- An electrode cast into an epoxy cable bushing. With the live conductor it forms a small capacitor, about 10 to 15 pF, which feeds the voltage test sockets at the front.
- Datum: the bushing's axis and the flange face that seals on the tank; z runs into the tank.
- Conductor: 25 mm in diameter in one type of bushing, 18 mm in the other. One screen serves both.
- Resin: 53 mm in diameter where it passes the tank wall.
- Earthed metal surrounds the resin from z -16 (clamping plate) to z 7 (inside of the wall).
- A 3 mm brass pin leads out radially at z -6 and is soldered to the screen before casting.
- Voltage: 6.9 kV to earth in service, 75 kV impulse. The screen itself stays at a few hundred volts.
- No air may be trapped in the resin.
- 5,400 a year.

A plain tube is enough: 44 mm outside, 1 mm wall, 34 mm long, sawn from brass stock. Brass solders easily to the pin, which sits in a single 3.1 mm cross hole drilled in a jig.

The bore of 42 mm sets the capacitance. With epoxy at a permittivity of about 4, 2π × 8.85 × 4 × 0.034 / ln(42/25) = 15 pF on the thick conductor and 9 pF on the thin one, before the stray field at the ends adds a little. It leaves 8.5 mm of resin to the thicker conductor and 4.5 mm outside the screen.

The tube runs from z -18 to z 16, past the earthed metal at both ends. That keeps the strong field inside the resin and away from the narrow gap between bushing and wall, where it could discharge.

Both ends are open, so resin fills the inside. Tumbling takes off the sawn burrs, which would otherwise concentrate the field.

The part in build123d (millimetres):

```python
"""Bushing screen."""

import math
from build123d import *

FLANGE_T = 12
SCREEN, SCREEN_Z, SCREEN_PIN = (44, 1), (-18, 16), (3, 48)  # a capacitive tap of 10 to 15 pF


def outline(*points):
    """A face through (u, v) or (u, v, corner radius)."""
    if sum(a[0] * b[1] - a[1] * b[0] for a, b in zip(points, points[1:] + points[:1])) < 0:
        points = points[::-1]
    corners = []
    for before, here, after in zip(points[-1:] + points[:-1], points, points[1:] + points[:1]):
        corner, radius = Vector(*here[:2]), here[2] if len(here) > 2 else 0
        if not radius:
            corners.append([corner])
            continue
        back, on = (Vector(*before[:2]) - corner).normalized(), (Vector(*after[:2]) - corner).normalized()
        half = math.radians(back.get_angle(on)) / 2
        leg, rise = radius / math.tan(half), radius / math.sin(half) - radius
        corners.append([corner + back * leg, corner + (back + on).normalized() * rise, corner + on * leg])
    edges = []
    for here, after in zip(corners, corners[1:] + corners[:1]):
        if len(here) > 1:
            edges.append(Edge.make_three_point_arc(*here))
        if (after[0] - here[-1]).length > 1e-6:
            edges.append(Edge.make_line(here[-1], after[0]))
    return Face(Wire(edges))


def discs(d, centres=((0, 0),)):
    return [Face(Wire.make_circle(d / 2, Plane((u, v, 0)))) for u, v in centres]


def laid(plane, way, sketches):
    faces = [plane * face for sketch in sketches for face in (sketch if isinstance(sketch, list) else [sketch])]
    return [face if face.normal_at().dot(Vector(way)) > 0 else -face for face in faces]


def front(y, *sketches):
    """Sketches in x and z, to be extruded toward +y."""
    return laid(Plane.XZ.offset(-y), (0, 1, 0), sketches)


def profile(*points):
    """Half a section in radius and z, to be revolved about z."""
    return Plane.XZ * outline(*points)


def steps(start, *lands, bore=0):
    """The profile of a stepped shaft: each land is a diameter and the z at which it ends."""
    points, z = [(bore / 2, start)], start
    for d, end in lands:
        points += [(d / 2, z), (d / 2, end)]
        z = end
    return profile(*points, (bore / 2, z))


SCREEN_BORE = SCREEN[0] - 2 * SCREEN[1]

with BuildPart() as screen:
    revolve(steps(SCREEN_Z[0], (SCREEN[0], SCREEN_Z[1]), bore=SCREEN_BORE))
    extrude(front(0, discs(SCREEN_PIN[0] + 0.1, [(0, -FLANGE_T / 2)])), -SCREEN[0], mode=Mode.SUBTRACT)

result = screen.part
```
